A patient's shoe is held in a plastic foot shell by straps. Each strap end is screwed to the outside of the shell, and the screw heads alone would pull through the soft material.

Wanted: something to spread the clamping force.
- Two M5 button-head screws, 22 mm apart, heads 9.5 mm across.
- It presses on either a woven strap 54 mm wide and 4 thick, or a nylon strap foot 42 mm wide, 21 high and 2.5 thick.
- Pull: 210 N, a whole leg hanging in one strap.
- Sweat, disinfectant, and bare hands nearby.
- Eight per machine, 320 a year, all alike.

Sweat and disinfectant point to stainless steel, and 304 needs no coating that could chip. A flat plate 44 x 16 mm and 2 mm thick joins both screws and presses on about 650 mm² of strap, where two heads alone would bear on a narrow ring each.

The length just covers the 42 mm nylon foot, and on the woven strap it leaves 5 mm free at each side. The 16 mm height leaves 3.25 mm of plate above and below the heads. The two 5.5 mm holes are on the centreline, so it can't be fitted the wrong way round.

It is laser-cut with 3 mm corners, then tumbled, because hands pass over it each time a shoe is strapped in.

CAD program (CadQuery, mm):

```python
"""Strap clamp."""

import cadquery as cq

CLEAR = {3: 3.4, 4: 4.5, 5: 5.5, 6: 6.6, 8: 9, 10: 11, 12: 13.5}  # ISO 273 medium

CLAMP_SIDE, CLAMP_T, CLAMP_PITCH = (44, 16, 3), 2, 22

length, width, radius = CLAMP_SIDE

clamp = (
    cq.Workplane("YZ")
    .box(length, width, CLAMP_T)
    .edges("|X")
    .fillet(radius)
    .faces(">X")
    .workplane(origin=(0, 0, 0))
    .pushPoints([(-CLAMP_PITCH / 2, 0), (CLAMP_PITCH / 2, 0)])
    .hole(CLEAR[5])
)

result = clamp
```
